This part ties together the tops of a lift column's uprights. The moving mast passes through it. 300 a year; indoor, dusty.

From the column's centre:
- The mast is 220 mm square with 10 mm corner radii. On its +x and −x faces are pads 100 mm wide.
- At assembly the mast is lowered in with its guide rails already on. They reach x ±178 and stay within the pads' width.
- The uprights' inner faces are at x ±179. Uprights and corner posts are welded underneath; the posts' legs begin at x ±206.
- A lid and wiper lie on top, with M5 screws at (±150, ±132).
- Below hang a buffer, M8 at (0, −128), and a switch, M4 at (−35, −137) and (−35, −123).
- The panels around leave 476 x 302 mm.

If the lift overruns, the mast presses up on the buffer with 2 kN at the drive's rated force. The drive's short peak would make it 5.6 kN.

The opening decides this part. It follows the mast and pads with 3 mm of air, and runs out to x ±179 on both sides so the rails pass through with the mast. Without those side slots the rails would have to be fitted inside the closed frame. Inner corners have 5 and 8 mm radii.

The plate is S235, 472 x 301.4 x 10 mm, laser-cut. Threads are tapped after welding, so lid and buffer sit true to the finished frame.

The weak place is the strip beside the mast, 37.7 mm wide, with the buffer's thread in its middle. Nothing is welded under its ends at x ±113, so it is taken as clamped at the corner posts, over 412 mm, and as narrow all the way. 2 kN then makes 103 N m. On the 29.7 mm left beside the thread that is 208 MPa, which S235 carries with little to spare. At 5.6 kN it would be 583 MPa and the strip would bend, so the controller has to limit the drive to its rated force near the top.

The model, in build123d:

```python
"""Column head."""

from collections import namedtuple
from functools import cache
from build123d import *

class Sizes:
    """A named set of sizes."""

    def __init__(self, **sizes):
        self.__dict__.update(sizes)


PITCH = {3: 0.5, 4: 0.7, 5: 0.8, 6: 1, 8: 1.25, 10: 1.5, 12: 1.75, 20: 2.5}
TAP_DRILL = {3: 2.5, 4: 3.3, 5: 4.2, 6: 5, 8: 6.8, 10: 8.5, 12: 10.2, 20: 17.5}
DRILL_POINT = 0.3  # 118 degrees, times the diameter
COLUMN_D = 310
PANEL_T = 2
PANEL_PLAY = 0.3  # on each side between the frame and an end panel's flanges, for their powder coats and the bends; the screws draw the flanges home
FRAME_W = 472
FRAME_D = COLUMN_D - 4 * PANEL_T - 2 * PANEL_PLAY
HEAD_T = 10
LID_SCREWS = [(x, y) for x in (-150, 150) for y in (-132, 132)]
MAST_W = 220
PAD_W = 100
PAD_T = 14
GUIDE = Sizes(w=28, h=26, length=916, z0=267, pitch=80, holes=12, height=42, block_w=90, block_l=98, body_l=70, flange=16, across=72, along=52)  # HGR30 rail and HGW30 block
GUIDE_X = MAST_W / 2 + PAD_T + GUIDE.height
SEAT_T = 12
SHIM_T = 1
UPRIGHT_X = GUIDE_X + SEAT_T + SHIM_T
BUFFER_Y = -128
SWITCH_AT = (-29, -130)
SWITCH_PITCH = 14
ON = (Align.CENTER, Align.CENTER, Align.MIN)
UNDER = (Align.CENTER, Align.CENTER, Align.MAX)
Holes = namedtuple("Holes", "kind plane at d depth through fine", defaults=(True, None))


def above(z):
    return Plane.XY.offset(z)


def cut(groups):
    """Cuts groups of holes into the part that is being built."""
    for h in groups:
        with Locations(*[h.plane.location * Pos(x, y) for x, y in h.at]):
            if h.kind == "sink":
                Cone(h.d / 2 - h.depth, h.d / 2, h.depth, align=UNDER, mode=Mode.SUBTRACT)
            else:
                Cylinder(h.d / 2, h.depth, align=UNDER, mode=Mode.SUBTRACT)
            if h.kind == "tap" and not h.through:
                Cylinder(TAP_DRILL[h.d] / 2, h.depth + 2 * PITCH[h.d], align=UNDER, mode=Mode.SUBTRACT)
            if h.kind == "ream" and not h.through:
                with Locations((0, 0, -h.depth)):
                    Cone(0, h.d / 2 - 0.1, DRILL_POINT * h.d, align=UNDER, mode=Mode.SUBTRACT)


def block(x0, x1, y0, y1, z0, z1, mode=Mode.ADD):
    with Locations(((x0 + x1) / 2, (y0 + y1) / 2, z0)):
        Box(abs(x1 - x0), abs(y1 - y0), z1 - z0, align=ON, mode=mode)


def outline(points, plane=Plane.XY):
    """A sketch through corners (x, y), or (x, y, radius) where they are rounded."""
    corners = [p[:2] for p in points]
    if sum(a[0] * b[1] - b[0] * a[1] for a, b in zip(corners, corners[1:] + corners[:1])) < 0:
        corners.reverse()
    with BuildSketch(plane) as sketch:
        Polygon(*corners, align=None)
        for x, y, radius in (p for p in points if len(p) == 3):
            fillet(sketch.vertices().sort_by_distance((x, y, 0))[0], radius)
    return sketch.sketch


SWITCH_SCREWS = [(SWITCH_AT[0] - 6, SWITCH_AT[1] + d / 2) for d in (-SWITCH_PITCH, SWITCH_PITCH)]
HEAD_HOLES = [Holes("tap", above(HEAD_T), LID_SCREWS, 5, HEAD_T), Holes("tap", above(HEAD_T), [(0, BUFFER_Y)], 8, HEAD_T), Holes("tap", above(HEAD_T), SWITCH_SCREWS, 4, HEAD_T)]


@cache
def make_column_head():
    """The mast comes down through it with its guides on."""
    mast, wide = MAST_W / 2 + 3, PAD_W / 2 + 3
    half = [(mast, -mast, 8), (mast, -wide, 5), (UPRIGHT_X, -wide, 5), (UPRIGHT_X, wide, 5), (mast, wide, 5), (mast, mast, 8)]
    with BuildPart() as head:
        block(-FRAME_W / 2, FRAME_W / 2, -FRAME_D / 2, FRAME_D / 2, 0, HEAD_T)
        extrude(outline(half + [(-x, -y, r) for x, y, r in half]), HEAD_T, mode=Mode.SUBTRACT)
        cut(HEAD_HOLES)
    return head.part


result = make_column_head()
```
